The shield closes the rear of a servo motor and carries bearing, brake and encoder housing. Datum: its face on the motor housing; sizes in mm, inward positive.
- Housing: 192 square with corners notched to 65, register bore 172 x 9 deep. M6 screws at (±58, ±78) and (88.5, ±46.5); 4 mm dowel at (-88.5, -30).
- Bearing 62 x 16, from 0 to -16, fitted from outside and held by a retainer 89 across.
- Brake on a face at +3, pilot 56, four M6 screws on a circle of 76, on the centre planes, passing through from outside.
- Encoder housing on a face at -18, bore 102 x 7 deep, M4 screws at (±39.3, ±39.3).
- M8 lifting eye on top at -57 across; M4 cowl screw down into the notch at (-89, 65).
- Loads: 375 N radial, 900 N outward thrust, 70 N m from the brake.
- Both joints seal against spray with 2 mm cord.

Six joints meet in one plate, so I cast the shape and machine the rim and the faces that mate. The rim is solid and 18 mm thick, room enough for the eye's M8 thread. The eye's hole is drilled 17.5 mm deep and breaks into the M6 screw hole at (-58, 78), whose edge lies 14.7 mm below the top. The eye's 13 mm shank still ends 2 mm above the screw, but the screw hole must be deburred after tapping. That thickness would go porous in a pressure die, hence sand-cast A356.

Inside the rim, eight pockets leave a 6 mm web, with 6 mm ribs from hub to register ring. Bosses on the diagonals back the M4 threads.

The 62 mm bearing seat ends at a shoulder with a 56 mm bore. That bore also centres the brake, so brake and bearing share an axis. The register is 171.92 mm and the outer pilot 101.92, each with 0.08 play. Both have a groove whose floor lies 1.6 inside the mating bore, which squeezes the cord by a fifth. The pilot's 94 mm bore clears the retainer.

The model, in FreeCAD:

```python
"""Rear shield. z = 0 is the face on the housing."""

import FreeCAD as App
import Part
from FreeCAD import Vector
from math import asin, cos, degrees, hypot, radians, sin, tan

SAND_STOCK = 2.5
CAST_R = 3  # fillets of the sand castings
CORE_DRAFT = 2
LEAD = 0.5  # lead-in chamfers
PLAY = 0.08  # pilots in their bores
PITCH = {2.5: 0.45, 3: 0.5, 4: 0.7, 5: 0.8, 6: 1, 8: 1.25, 12: 1.75}
TAP_DRILL = {2.5: 2.05, 3: 2.5, 4: 3.3, 5: 4.2, 6: 5, 8: 6.8, 12: 10.2}
CLEARANCE = {2.5: 2.9, 3: 3.4, 4: 4.5, 5: 5.5, 6: 6.6}
CORD_GROOVE_W = 2.5
CORD_GROOVE_DEPTH = 1.6
SIDE = 192
RIB_W = 130
NOTCH_R = 10
REGISTER_D, REGISTER_L = 172, 8
SCREW_NEAR, SCREW_FAR = 58, 78
SIDE_SCREW = (88.5, 46.5)
FRONT_SCREWS = [(i * a, j * b) for a, b in ((SCREW_NEAR, SCREW_FAR), (SCREW_FAR, SCREW_NEAR)) for i in (1, -1) for j in (1, -1)]
REAR_SCREWS = FRONT_SCREWS[:4] + [(SIDE_SCREW[0], j * SIDE_SCREW[1]) for j in (1, -1)]
DOWEL_AT, DOWEL_D, DOWEL_L, DOWEL_IN = (-SIDE_SCREW[0], -30), 4, 12, 7  # clocks the shield on the housing
COWL_THREAD_L = 6
WEB_T = 6
RIB_T = 6
RING_T = 6
REAR_EYE_Y = -57
EYE_SHANK = 13
REAR_T, REAR_EDGE_R = 18, 1.5
REAR_BEARING = (30, 62, 16)  # 6206
REAR_HUB_D, REAR_HUB_H, BRAKE_PILOT_D, BRAKE_PCD, BOSS_R = 90, 3, 56, 76, 6.5
PILOT_D, PILOT_BORE, PILOT_L = 102, 94, 6  # for the encoder housing
LEDGE_HOLE_Y = -89
LUG_PITCH = 78.6
LUGS = [(i * LUG_PITCH / 2, j * LUG_PITCH / 2) for i in (1, -1) for j in (1, -1)]
LUG_THREAD_L = 12.5
REAR_SEAT_R = REAR_BEARING[1] / 2
REGISTER_R = (REGISTER_D - PLAY) / 2
PILOT_R = (PILOT_D - PLAY) / 2
REGISTER_GROOVE = 2.5
PILOT_GROOVE = 1.5


def polar(radius, angle):
    return radius * cos(radians(angle)), radius * sin(radians(angle))


def slope(angle):
    return tan(radians(angle))


def turned(profile):
    """The solid that a closed profile sweeps about Z."""
    points = [Vector(r, 0, z) for r, z in profile]
    section = Part.Face(Part.makePolygon(points + points[:1]))
    return section.revolve(Vector(0, 0, 0), Vector(0, 0, 1), 360)


def ring(inner, outer, z0, z1):
    return turned([(inner, z0), (outer, z0), (outer, z1), (inner, z1)])


def drill_depth(d, thread_l):
    return thread_l + 2 * PITCH[d]


def drilled(d, depth):
    """A blind hole down from z = 0, with the drill's point."""
    return turned([(0, 1), (d / 2, 1), (d / 2, -depth), (0, -depth - d / 2 / slope(59))])


def tapped(d, thread_l):
    """A blind tapped hole down from z = 0: the thread, plain at its major diameter, then the core hole."""
    core, depth = TAP_DRILL[d] / 2, drill_depth(d, thread_l)
    return turned([(0, 1), (d / 2, 1), (d / 2, -thread_l), (core, -thread_l), (core, -depth), (0, -depth - core / slope(59))])


def cord_groove(bore, shoulder, way, land):
    """The O-ring's groove in a pilot that stands toward way."""
    return ring(bore / 2 - CORD_GROOVE_DEPTH, bore / 2 + 1, shoulder + way * land, shoulder + way * (land + CORD_GROOVE_W))


def facing(origin, way):
    return App.Placement(Vector(*origin), App.Rotation(Vector(0, 0, 1), Vector(*way))).toMatrix()


def upright_edges(prism):
    """The long vertical edges, each with its distance from Z."""
    return [(hypot(e.CenterOfMass.x, e.CenterOfMass.y), e) for e in prism.Edges if e.Length > 1.5 * SIDE]


def rear_outline():
    """The square with its four corners notched, so that a key reaches the bolts of the motor's front flange."""
    outline = Part.makeBox(SIDE, RIB_W, 2 * SIDE, Vector(-SIDE / 2, -RIB_W / 2, -SIDE))
    outline = outline.fuse(Part.makeBox(RIB_W, SIDE, 2 * SIDE, Vector(-RIB_W / 2, -SIDE / 2, -SIDE))).removeSplitter()
    outline = outline.makeFillet(REAR_EDGE_R, [e for r, e in upright_edges(outline) if r > SIDE / 2])
    return outline.makeFillet(NOTCH_R, [e for r, e in upright_edges(outline) if r < SIDE / 2])


def pocket_wire(hub_r, boss_at, boss_r, z, inset):
    """The pocket between the ribs at 0 and 45 degrees, narrowed by inset all round."""
    ring_r, corner_r = REGISTER_D / 2 - RING_T, CAST_R + 1
    off_rib = RIB_T / 2 + corner_r
    # directions of the corners' centres
    rim = degrees(asin(off_rib / (ring_r - corner_r)))
    root = degrees(asin(off_rib / (hub_r + corner_r)))
    foot = 45 - degrees(asin((boss_r + corner_r) / (hub_r + corner_r)))
    bend = 45 - degrees(asin(off_rib / (boss_r + corner_r)))  # seen from the boss
    boss = polar(boss_at, 45)
    dx, dy = polar(boss_r + corner_r, bend)
    small = corner_r - inset
    arcs = [  # centre, radius, start and end angle
        (polar(ring_r - corner_r, rim), small, -90, rim),
        ((0, 0), ring_r - inset, rim, 45 - rim),
        (polar(ring_r - corner_r, 45 - rim), small, 45 - rim, 135),
        ((boss[0] + dx, boss[1] + dy), small, 135, bend + 180),
        (boss, boss_r + inset, bend, -45),
        (polar(hub_r + corner_r, foot), small, 135, foot + 180),
        ((0, 0), hub_r + inset, foot, root),
        (polar(hub_r + corner_r, root), small, root + 180, 270),
    ]

    def on_arc(centre, radius, angle):
        x, y = polar(radius, angle)
        return Vector(centre[0] + x, centre[1] + y, z)

    edges = []
    centre, radius, start, end = arcs[-1]
    last = on_arc(centre, radius, end)
    for centre, radius, start, end in arcs:
        p, middle, q = [on_arc(centre, radius, a) for a in (start, (start + end) / 2, end)]
        if last.distanceToPoint(p) > 0.01:
            edges.append(Part.LineSegment(last, p).toShape())
        edges.append(Part.Arc(p, middle, q).toShape())
        last = q
    return Part.Wire(edges)


def shield_pockets(hub_r, boss_at, boss_r, mouth, floor):
    """Eight pockets between hub, register ring, ribs and the bosses on the diagonals."""
    inset = (mouth - floor) * slope(CORE_DRAFT)
    pocket = Part.makeLoft([pocket_wire(hub_r, boss_at, boss_r, floor, inset), pocket_wire(hub_r, boss_at, boss_r, mouth, 0)], True, True)
    pocket = pocket.makeFillet(CAST_R, [e for e in pocket.Edges if all(abs(v.Z - floor) < 0.01 for v in e.Vertexes)])
    hands = (pocket, pocket.mirror(Vector(0, 0, 0), Vector(0, 1, 0)))
    return [hand.rotated(Vector(0, 0, 0), Vector(0, 0, 1), 90 * k) for k in range(4) for hand in hands]


REGISTER = [(SIDE, 0), (REGISTER_R, 0), (REGISTER_R, REGISTER_L - 2 * LEAD), (REGISTER_R - LEAD, REGISTER_L)]
PILOT = [(PILOT_R, 0), (PILOT_R, PILOT_L - 2 * LEAD), (PILOT_R - LEAD, PILOT_L)]
BRAKE_SCREWS = [polar(BRAKE_PCD / 2, 90 * k) for k in range(4)]
REAR_SEAT = [(REAR_SEAT_R + LEAD, -REAR_T), (REAR_SEAT_R, LEAD - REAR_T), (REAR_SEAT_R, 0), (BRAKE_PILOT_D / 2, 0),
             (BRAKE_PILOT_D / 2, REAR_HUB_H - LEAD), (BRAKE_PILOT_D / 2 + LEAD, REAR_HUB_H)]

bore, hub_face = PILOT_BORE / 2, REGISTER_D / 2 - RING_T + 1
shield = turned([*REGISTER, (hub_face, REGISTER_L), (hub_face, REAR_HUB_H), *REAR_SEAT[::-1], (bore, -REAR_T), (bore, -REAR_T - PILOT_L),
                 *[(r, -REAR_T - z) for r, z in PILOT[::-1]], (SIDE, -REAR_T)])
shield = shield.common(rear_outline())
shield = shield.cut(shield_pockets(REAR_HUB_D / 2, hypot(*LUGS[0]), BOSS_R, REAR_HUB_H + SAND_STOCK, WEB_T - REAR_T))
shield = shield.cut([cord_groove(REGISTER_D, 0, 1, REGISTER_GROOVE), cord_groove(PILOT_D, -REAR_T, -1, PILOT_GROOVE)])

holes = [Part.makeCylinder(CLEARANCE[6] / 2, SIDE, Vector(x, y, -SIDE / 2)) for x, y in REAR_SCREWS + BRAKE_SCREWS]
holes += [tapped(4, LUG_THREAD_L).transformed(facing((x, y, -REAR_T), (0, 0, -1))) for x, y in LUGS]
holes.append(tapped(8, EYE_SHANK + 2).transformed(facing((REAR_EYE_Y, SIDE / 2, -REAR_T / 2), (0, 1, 0))))
holes.append(tapped(4, COWL_THREAD_L).transformed(facing((LEDGE_HOLE_Y, RIB_W / 2, -REAR_T / 2), (0, 1, 0))))
holes.append(drilled(DOWEL_D + 0.1, DOWEL_L - DOWEL_IN + 1).translated(Vector(*DOWEL_AT, 0)))
for hole in holes:
    shield = shield.cut(hole)

result = shield.removeSplitter()
Part.show(result)
```
